A microscope's hollow metal stand is open at the back, where mains wiring and the focus rack lie. This part closes it. Positions are in mm from the optical axis and the bench, y rearward.
- Edge of the stand, as height: y, half width. 40: 238, 92.6. 120: 231, 78.5. 200: 206, 56.8. 280: 156, 42.5. The edge ends at the stand's top, at z 295. The joint should look continuous.
- M3 tapped bosses face rearward at (±82, 234, 40) and (±46, 202, 200).
- A C14 inlet sits on the bottom plate, not on this part. Its face is 51.5 wide and 31 high, centred at z 31, and stands at y 238. The plug must reach it, and no force may pass to it.
- The bottom plate closes the underside at z 8 and reaches back to y 238.5.
- No finger may reach mains parts; the material near them must not feed a flame.
- Wiped with 70% ethanol, 5 to 35 °C. 3,000 a year.

Mains parts lie right behind this shell, so it is moulded in flame-retardant ABS V0. The shell is 2.5 mm thick, and the sides close in toward the back so that the moulding leaves the tool along y.

The four screws sit at the bottom of wells. Each head bears on a 2.5 mm floor right against the stand's boss, so a short M3 screw serves even at the top, where the well is 227 - 204.5 = 22.5 mm deep. The well walls are 1.6 mm, thinner than the shell, to limit sink marks outside.

The window is about 53.4 x 32.4 mm at the outer face. Seen from behind, that leaves 0.7 to 1 mm round the 51.5 x 31 mm inlet: the cover can't press on it, and a finger can't enter.

There is no floor, because the bottom plate closes that side. Ethanol can crack ABS under stress, so the screw seats should be tested with it.

The part in CadQuery (millimetres):

```python
"""Rear cover."""

from math import radians, tan
import cadquery as cq

SIDES = (-1, 1)
FOOT_H = 8
ARM_TOP = 295
COVER_WALL = 2.5
STAND_ROWS = [  # z; y where the flare starts; y and flare at the crease; y and flare at the seam; y of the cover's back
    (0, 160, 215, 48, 236, 48.5, 241), (40, 180, 220, 44.5, 238, 45, 245), (80, 189, 220, 39.5, 236, 40, 246),
    (120, 186, 213, 32, 231, 32.5, 244), (160, 174, 194, 22, 222, 23, 238), (200, 151, 161, 10, 206, 12.5, 227),
    (240, 112, 120, 1.5, 185, 3.5, 211), (280, 100, 120, 0.2, 156, 0.3, 189), (320, 90, 110, 0.2, 120, 0.3, 162)]
COVER_SCREWS = [(s * x, y, z) for x, y, z in ((82, 234, 40), (46, 202, 200)) for s in SIDES]
CHASSIS_REAR = 235
INLET_Z = 31


def at_screws(r, end_r, start, end):
    """Round pins along y at the cover screws, from start to end behind each screw's place."""
    pin = (
        cq.Workplane("XY")
        .polyline([(0, start), (r, start), (end_r, end), (0, end)])
        .close()
        .revolve(360, (0, 0, 0), (0, 1, 0))
    )
    return cq.Workplane("XY").pushPoints(COVER_SCREWS).eachpoint(pin.val())


def side_x(y, z):
    """The stand's flat side leans in upward and forward."""
    return 46 + 0.01 * y - 0.019 * z


def before_seam(top=400, bottom=-100):
    """All that lies in front of the seam between stand and cover."""
    seam = [(row[4], row[0]) for row in STAND_ROWS]
    return (
        cq.Workplane("YZ")
        .moveTo(*seam[0])
        .spline(seam[1:], includeCurrent=True)
        .lineTo(seam[-1][0], top)
        .lineTo(-200, top)
        .lineTo(-200, bottom)
        .lineTo(seam[0][0], bottom)
        .close()
        .extrude(200, both=True)
    )


def cover_form(wall=0):
    sections = []
    for z, _, _, _, seam, full, back in STAND_ROWS:
        half = side_x(seam, z) + full - wall
        front_x, front_y = half + 0.3, seam - 15
        back_x, back_y = half - 0.02 * (back - seam), back - wall * (1 + z / 2000)
        corners = [(front_x, front_y, z), (back_x, back_y, z), (-back_x, back_y, z), (-front_x, front_y, z)]
        sections.append(cq.Wire.makePolygon([cq.Vector(*p) for p in corners], close=True))
    ends = (
        cq.Workplane("YZ")
        .polyline([(100, FOOT_H - wall), (260, FOOT_H - wall), (260, ARM_TOP - 2.4 - wall), (100, ARM_TOP + 0.8 - wall)])
        .close()
        .extrude(120, both=True)
    )
    return cq.Workplane(obj=cq.Solid.makeLoft(sections)).intersect(ends)


def inlet_window(width=54, height=33, depth=15, r=3, draft=2):
    """A pocket with round corners that narrows toward the rear."""
    lean = depth * tan(radians(draft))
    front = cq.Sketch().rect(height, width).vertices().fillet(r)
    rear = cq.Sketch().rect(height - 2 * lean, width - 2 * lean).vertices().fillet(r - lean)
    return (
        cq.Workplane("ZX", origin=(0, CHASSIS_REAR, INLET_Z))
        .placeSketch(front, rear.moved(cq.Location(cq.Vector(0, 0, depth))))
        .loft(ruled=True)
    )


room = cover_form(COVER_WALL).cut(at_screws(4.8, 5.4, 0, 35))
cover = (
    cover_form()
    .cut(before_seam())
    .union(at_screws(6, 6, 0, 7.5))
    .cut(room)
    .cut(at_screws(3.2, 3.8, COVER_WALL, COVER_WALL + 35))
    .cut(at_screws(1.7, 1.7, -1, 4))
    .cut(inlet_window())  # round the mains inlet
)

result = cover
```
